Three pivots on our lifting arm share this hub, so that makes 360 a year. Each turns on a 30 mm pin between two cheeks that are 76 mm apart; take the middle between them as datum. Two tapered roller bearings, 30 x 62 x 17.25 mm, sit in the hub, with their outer faces 30 mm either side of the datum. Outside each bearing runs a shield ring, 61.4 mm across and 2.5 mm thick, which should turn inside the hub to keep grease in.

In two places a hollow bar, 70 mm high and 50 mm wide, joins the hub's side. In the third, two 8 mm plates 30 mm apart surround it. Bar and plates are cut to suit. One bearing can see 14 kN.

The bearings stand back to back, so their outer rings need a shoulder between them. I leave 25.5 mm of the middle at 55 mm bore, which gives each ring a step of 3.5 mm to bear on. The seats are 61.97 mm, tight on the 62 mm rings.

Each seat is 20.25 mm deep: the bearing's 17.25 plus 3 for the shield ring. That makes the hub 66 mm long and leaves 5 mm to each cheek.

The outside is 80 mm. This puts 9 mm of steel round the bearing, and it is taller than the 70 mm bar, so the bar can be coped to it and welded over its full height.

It is turned from thick S355 tube, with little to remove from the bore. Welding pulls a ring like this oval, so the seats are bored only afterwards, square to the finished weldment.

CAD program (build123d, mm):

```python
"""Short boss."""

from typing import NamedTuple
from build123d import *

LEAD_IN = 0.5
CUP_FIT = 0.03


class Spindle(NamedTuple):
    d: float  # bearing bore
    seat: float  # bearing outside
    width: float
    shoulder: float  # the housing's bore between the cups
    land: float = 0  # what the seal runs on
    seal: float = 0
    pitch: float = 0
    nut_d: float = 0
    nut_h: float = 0
    washer_d: float = 0
    washer_t: float = 0
    key: float = 0
    tab: float = 0  # how far the washer's key stands in
    bore: float = 0

    @property
    def key_depth(self):
        return self.tab + 0.5


BOSS_D = 80
SHORT_BOSS = 66
PIVOT = Spindle(30, 62, 17.25, 55)  # ISO 355 30206
SHIELD_RECESS = 3
PIVOT_SEAT = PIVOT.width + SHIELD_RECESS


def half_section(*corners):
    """The section of a turned piece through corners (diameter, z); a third number chamfers that corner."""
    with BuildSketch(Plane.XZ) as section:
        Polygon(*[(c[0] / 2, c[1]) for c in corners], align=None)
        for d, z, size in (c for c in corners if len(c) == 3):
            chamfer(section.vertices().sort_by_distance((d / 2, z, 0))[0], size)
    return section.sketch


length = SHORT_BOSS

seat, end, shoulder = PIVOT.seat - CUP_FIT, length / 2, length / 2 - PIVOT_SEAT
with BuildPart() as piece:
    revolve(half_section(
        (seat, -end, LEAD_IN), (BOSS_D, -end, 1), (BOSS_D, end, 1), (seat, end, LEAD_IN),
        (seat, shoulder), (PIVOT.shoulder, shoulder), (PIVOT.shoulder, -shoulder), (seat, -shoulder)), Axis.Z)

result = piece.part
```
